- A robot that sprays chlorine disinfectant has a turntable on its flat steel deck. Liquid running across the deck must not fall into the opening round the turntable's hub. This part stops it.
- Datum: the turntable's axis and the top of the deck.
- Deck: stainless 304 sheet, 1.2 thick, with a round opening of 83.9.
- Hub: 78 in diameter, turning ±170° in the opening.
- Disc on the hub: its underside is 10 above the deck. Eight M5 screw heads hang 5 below it and turn with it, nowhere nearer to the axis than 48.5.
- Skirt under the disc's rim: inner diameter 172, running 2 above the deck.
- Load: none but splashes and wiping.
- It stays on the deck for life and must be tight at its foot.
- Needed: 5 a year.

A plain upright ring round the opening is enough, because the disc and its skirt already keep direct spray away. Only a film of liquid on the deck has to be held back.

I saw it from stainless 304 tube, 88.9 × 1.5, the same steel as the deck, so it can be TIG welded to it. The bore is 85.9. The whole wall therefore stands on sheet, 1 mm outside the edge of the opening, and the hub turns with almost 4 mm of air round it.

The height is 8 mm. That leaves 2 mm under the turning disc, so the ring fills most of the gap without touching. The screw heads under the disc reach lower than the ring's top, but they pass 4 mm outside it. Liquid would have to pass under the skirt and then climb 8 mm to get in. The saw cuts are square, and the part needs no other feature.

CAD program (CadQuery, mm):

```python
"""Splash collar."""

import cadquery as cq

COLLAR_D, COLLAR_WALL, COLLAR_H = 88.9, 1.5, 8


result = (
    cq.Workplane("XY")
    .circle(COLLAR_D / 2)
    .circle(COLLAR_D / 2 - COLLAR_WALL)
    .extrude(COLLAR_H)
)
```
